A 3 mm leaf spring in a prosthetic foot carries the actuator's clevis, and this part presses the leaf's root to its seat and stops the clevis from rising too far. Distances are from the ankle axis. The leaf is 17 mm wide and is to be clamped from 8 mm ahead to 16 mm behind, by two M5 screws 3 mm ahead and 11 mm behind, into threads 7.8 mm deep under the leaf.

The clevis starts 42 mm ahead. Its lips stand level with the leaf's top, from 8.65 to 11 mm either side of centre. It must be caught after rising 0.5 mm at 46 mm ahead, with up to about 650 N. A cable passes alongside, so the part must stay within 10 mm of the centreline. From 19 mm ahead backwards, an upright of the bracket stands 9 mm from the centreline on one side. The ankle pin crosses 15.7 mm above the leaf's top. With the toes fully up and the leaf bent down, the actuator's end comes to about 6.5 mm above the leaf's top, 37 mm ahead. The foot is used indoors, and five of these are made a year.

One milled piece of 7075-T6 can be both clamp and stop, if a finger reaches forward from the clamped root. Its underside is cut back by 0.5 mm from the root edge to the tip, which sets the clevis's travel without adjustment.

The body is 9.5 mm thick, so an M5 × 20 screw passes clamp and leaf and still has 7.5 mm of thread. The front screw's head, 5 mm high, ends 1.2 mm under the ankle pin. The finger tapers to 3.5 mm at its tip, as the bending moment falls. It needs this taper to pass under the actuator: 37 mm ahead its top is 5.3 mm above the leaf, which leaves about 1.2 mm. The weakest section is at the front screw hole: 650 × 43 / (11.5 × 9.5² / 6) = 162 MPa, well below the alloy's yield.

Behind, the clamp is as wide as the leaf, and clears the upright by 0.5 mm. The head widens to 19.5 mm, so that it overlaps each clevis lip by 1.1 mm and still keeps inside the cable's limit. Tumbling and anodising finish it.

CAD program (CadQuery, mm):

```python
"""Spring clamp. Its finger stands over the clevis and ends the spring's upward travel.

y is 0 at the ankle axis and negative ahead of it; z runs up from the leaf's top.
"""

import cadquery as cq

LEAF_W = 17
LEAF_ENDS_Y = (-54, 16)
LEAF_ROOT_Y = -8
LEAF_R = 2.5
CLAMP_SCREWS_Y = (-3, 11)
CLAMP_T = 9.5
CLAMP_TIP_T = 4
CLAMP_TIP_Y = -46
CLAMP_HEAD_Y = -36
CLAMP_GAP = 0.5
CLAMP_HEAD_W = 19.5  # over the clevis's lips, and clear of the cable alongside
CLEVIS_W = 22
CLEARANCE = {1.6: 1.8, 2: 2.2, 2.5: 2.7, 3: 3.4, 4: 4.5, 5: 5.5}

half = [(LEAF_W / 2, LEAF_ENDS_Y[1], LEAF_R), (LEAF_W / 2, CLAMP_HEAD_Y + 6, 6), (CLAMP_HEAD_W / 2, CLAMP_HEAD_Y, 4), (CLAMP_HEAD_W / 2, CLAMP_TIP_Y, 1)]
outline = [(x, y) for x, y, r in half] + [(-x, y) for x, y, r in half[::-1]]

clamp = cq.Workplane("XY").polyline(outline).close().extrude(CLAMP_T)
for _, y, radius in half:
    clamp = clamp.edges("|Z").filter(lambda e: abs(e.Center().y - y) < 0.01).fillet(radius)

gap = (
    cq.Workplane("XY")
    .center(0, LEAF_ROOT_Y - 25)
    .box(30, 50, CLAMP_GAP, centered=(True, True, False))
)
slope = (
    cq.Workplane("YZ")
    .polyline([(CLAMP_TIP_Y, CLAMP_TIP_T), (LEAF_ROOT_Y, CLAMP_T), (CLAMP_TIP_Y, CLAMP_T)])
    .close()
    .extrude(CLEVIS_W, both=True)
)

result = (
    clamp.cut(gap)
    .cut(slope)
    .faces(">Z")
    .workplane(origin=(0, 0, CLAMP_T))
    .pushPoints([(0, y) for y in CLAMP_SCREWS_Y])
    .hole(CLEARANCE[5])
)
```
